- Stops a sliding carriage from lifting off its beam when stretched mesh pulls upward on it.
- It sits inside the beam, a channel 71 mm wide inside with 3 mm corner radii, and backs an acetal slide pad 94 × 58 × 3 mm that runs against the underside of the web.
- Two M5 screws come up through it on the centreline, 60 mm apart; the front one is 11 mm from the pad's front edge. Each clamps it against the end of a spacer bush, 8.4 mm outside and 5.2 mm inside.
- Load: 780 N downward from the web, about 7 mm behind the front screw. The web bows, so the load lands near the pad's long edges, about 27 mm from the centreline.
- 1,500 a year, dry indoor use.

The pad alone is too soft to reach from the centre screws to its loaded edges, so a steel plate must back it. It is S355, laser-cut and zinc-plated.

Each side works as a cantilever: 390 N × 27 mm = 10.5 N m. If only 40 mm of length near the front screw carries this, less the 5.5 mm hole, a 3 mm plate sees about 200 MPa against 355. At 2 mm it would be about 460 MPa and bend.

The outline matches the pad, 94 × 58 mm with 4 mm corners, so the pad is backed right to its edges. It also fits the 65 mm of flat width between the beam's corner radii. The two holes are 5.5 mm: they pass the M5 screws but not the 8.4 mm bushes, so tightening clamps the plate on the bushes and leaves the pad free.

The part in CadQuery (millimetres):

```python
"""Keeper plate."""

import cadquery as cq

CAR_L = 100
CAR_R = 4
PAD_L = 94
PAD_W = 58
KEEPER_T = 3
GUIDE_XS = (26, 86)
M5_CLEAR = 5.5
hole = M5_CLEAR
thickness = KEEPER_T

plate = (
    cq.Workplane("XY")
    .center(CAR_L / 2, 0)
    .rect(PAD_L, PAD_W)
    .extrude(thickness)
    .edges("|Z")
    .fillet(CAR_R)
)
holes = (
    cq.Workplane("XY")
    .pushPoints([(x, 0) for x in GUIDE_XS])
    .circle(hole / 2)
    .extrude(thickness)
)

result = plate.cut(holes)
```
